- Ties a wing panel's joiner tube to the panel's own spar, at the inner of two such points.
- Datum: the tube's axis; forward and up are positive, in mm.
- Tube: 30 in diameter, along the span.
- Spar: a 1.5 thick aluminium web with its front face 19 behind the axis, swept 3°. In it is an upright slot, 6.4 along the span and 15.2 high, centred at the axis' height. Behind the web 12 are free.
- Skins: the lower is flat, 20.8 below the axis, but curves up towards the nose and is 20.2 below it at 24 ahead. The upper is 20 above it at the spar, 19.5 over the tube, 14 at 35 ahead.
- Load: 0.9 kN up or down between tube and spar, in a 3.5 g gust.
- Dry, inside the wing; no motion.
- 160 a year, left and right.

Here 0.9 kN has to cross from a round tube to a thin web in a space 40 mm high. A plywood rib would crush at the slot, so I make a lug from 6 mm 7075 plate.

It is a block round the tube with a tenon at the back, 10 mm long and 15 mm high, which goes through the web's slot. The load bears on 6 × 1.5 = 9 mm², about 100 MPa, which an aluminium web can take. Glue on tube and skins helps, but the tenon does not depend on it.

The lug fills the height between the skins and ends 24 mm ahead of the axis. The thinnest wall round the eye is just under 4 mm, at the spar.

The outline is laser-cut. The eye is then milled to 30.2 mm, because a bonded ring needs an even 0.1 mm gap and a square wall. In the dry wing it can stay bare. Turned over, the same lug fits the other wing.

CAD program (build123d, mm):

```python
"""Inner spar lug. Rings the joiner, and bears in a slot of the spar's web with its tenon.

X runs forward, Y up and Z along the span. The origin lies on the lower skin, 20.8 below the tube's axis.
"""

import math
from collections import namedtuple
from itertools import accumulate
from build123d import *

UP, DOWN = 1, -1
GLUE = 0.1  # bond line
WING_Z = 450  # underside
SKIN = 0.5
WING_TOP = ((0, 4), (1.25, 6.3), (2.5, 7.5), (5, 9.1), (10, 11.1), (15, 12.3), (20, 13.1), (30, 13.5), (40, 13.2), (50, 12.1), (58, 10.8), (66, 9))
WING_BOTTOM = ((0, 4), (1.25, 2.2), (2.5, 1.7), (5, 1.1), (10, 0.5), (15, 0.2), (20, 0.05), (28, 0))
TAPER_X, JOINT_X, TIP_X = 300, 750, 2080
ROOT_LE, JOINT_LE, TIP_LE, ROOT_TE, TIP_TE = 100, 76, -32, -236, -212
TIP_PLUG = 14
AILERON_X, AILERON_HINGE, AILERON_THROW, AILERON_SERVO_X = (1050, 1850), 0.715, 20, 1130
SPAR_Z = 20.8
JOINER_D = 30
JOINER_OUT = 250
SPAR_LUG_T, SPAR_LUG_NOSE, LUG_TENON = 6, 24, (10, 15)  # the lugs that tie a joiner to its panel's spar
CHANNEL_AT = 0.29
JOINT_RIB = 6
NOSE_TAPE_AT = 0.035
POCKET_X = (717, 818)
FAR = 1000  # reaches past any piece
WING_FOIL = {UP: WING_TOP, DOWN: WING_BOTTOM}


def flat_slope(foil, way):
    u, v = foil[way][-1]
    return v / (100 - u)


def flat_point(foil, way, ahead, wall):
    """A point of the straight rear flank, so far ahead of the trailing edge and wall outside the mould line."""
    slope = flat_slope(foil, way)
    return Vector(ahead, slope * ahead + way * wall * math.hypot(1, slope))


def flank(foil, way, chord, wall, ahead):
    """One side of a section: a curve from the nose, then a straight that ends so far ahead of the trailing edge."""
    points = [Vector(chord * (1 - u / 100), chord * v / 100) for u, v in foil[way]]
    run = [0, *accumulate((b - a).length / chord for a, b in zip(points, points[1:]))]
    ends = [Vector(0, way) * chord, Vector(-1, -flat_slope(foil, way)).normalized() * chord]
    line = Edge.make_spline(points, ends, parameters=run, scale=False)
    if wall:
        ways = [line.tangent_at(p) for p in points]
        points = [p + Vector(t.Y, -t.X) * way * wall for p, t in zip(points, ways)]
        points[0] += Vector(0, wall * foil[way][0][1] / 100)
        line = Edge.make_spline(points, ends, parameters=run, scale=False)
    return [line, Edge.make_line(points[-1], flat_point(foil, way, ahead, wall))]


def closed(*runs):
    """A wire through edges and points, with straights between them."""
    edges, stops = [], [(r[0] @ 0, r[-1] @ 1) if isinstance(r, list) else (r, r) for r in runs]
    for run, (_, end), (start, _) in zip(runs, stops, stops[1:] + stops[:1]):
        edges += run if isinstance(run, list) else []
        edges += [Edge.make_line(end, start)] if (end - start).length > 1e-6 else []
    return Wire(edges)


def backward(edges):
    return [e.reversed() for e in edges[::-1]]


def foil_outline(foil, chord, wall=0.0, ahead=None):
    ahead = -wall if ahead is None else ahead
    return closed(flank(foil, UP, chord, wall, ahead), backward(flank(foil, DOWN, chord, wall, ahead)))


Panel = namedtuple("Panel", "frame foil root tip span hinge throw servo_x")
WING = Plane.XY.offset(WING_Z + SKIN)
MIDDLE = Panel(WING, WING_FOIL, (0, ROOT_LE, ROOT_TE), (TAPER_X, ROOT_LE, ROOT_TE), None, None, None, None)
INNER = Panel(WING, WING_FOIL, MIDDLE.tip, (JOINT_X, JOINT_LE, ROOT_TE), None, None, None, None)
OUTER = Panel(WING, WING_FOIL, INNER.tip, (TIP_X, TIP_LE, TIP_TE), AILERON_X, AILERON_HINGE, AILERON_THROW, AILERON_SERVO_X)


def station(panel, x):
    """Trailing edge and chord at x."""
    t = (x - panel.root[0]) / (panel.tip[0] - panel.root[0])
    nose, tail = (a + t * (b - a) for a, b in zip(panel.root[1:], panel.tip[1:]))
    return tail, nose - tail


def rib_face(panel, x, wall=-GLUE, ahead=18):
    """The room inside the skins at x, with X along the aircraft's y."""
    tail, chord = station(panel, x)
    return Face(foil_outline(panel.foil, chord, wall, ahead)).moved(Location((tail, 0)))


def taped_rib_face(panel, x, ahead=18):
    """The same, cut off behind the tape in the leading edge."""
    tail, chord = station(panel, x)
    return rib_face(panel, x, ahead=ahead).split(Plane.YZ.offset(tail + chord * (1 - NOSE_TAPE_AT) - 1), Keep.BOTTOM)


CHANNEL_X = (POCKET_X[1] + JOINT_RIB + 2, TIP_X - TIP_PLUG - 3)


def channel_spot(x):
    """The lower edge of the outer spar's front face."""
    tail, chord = station(OUTER, x)
    return Vector(x, tail + chord * (1 - CHANNEL_AT), GLUE)


SPAR_LUG_X = (CHANNEL_X[0] + 10, JOINT_X + JOINER_OUT - SPAR_LUG_T)  # inboard faces


def nose_face(x, thickness):
    """From the leading edge to the outer spar, for a rib whose inboard face is at x."""
    with BuildSketch() as nose:
        add(taped_rib_face(OUTER, x + thickness))
        with Locations((channel_spot(x).Y + GLUE, 0)):
            Rectangle(FAR, 200, align=(Align.MAX, Align.CENTER), mode=Mode.SUBTRACT)
    return nose.sketch


end = 0

x = SPAR_LUG_X[end]
with BuildPart() as lug:
    with BuildSketch():
        add(nose_face(x, SPAR_LUG_T))
        with Locations((SPAR_LUG_NOSE, 0)):
            Rectangle(FAR, 200, align=(Align.MIN, Align.CENTER), mode=Mode.SUBTRACT)
        with Locations((channel_spot(x).Y + GLUE, SPAR_Z)):
            Rectangle(*LUG_TENON, align=(Align.MAX, Align.CENTER))
        with Locations((0, SPAR_Z)):
            Circle(JOINER_D / 2 + GLUE, mode=Mode.SUBTRACT)
    extrude(amount=SPAR_LUG_T)

result = lug.part
```
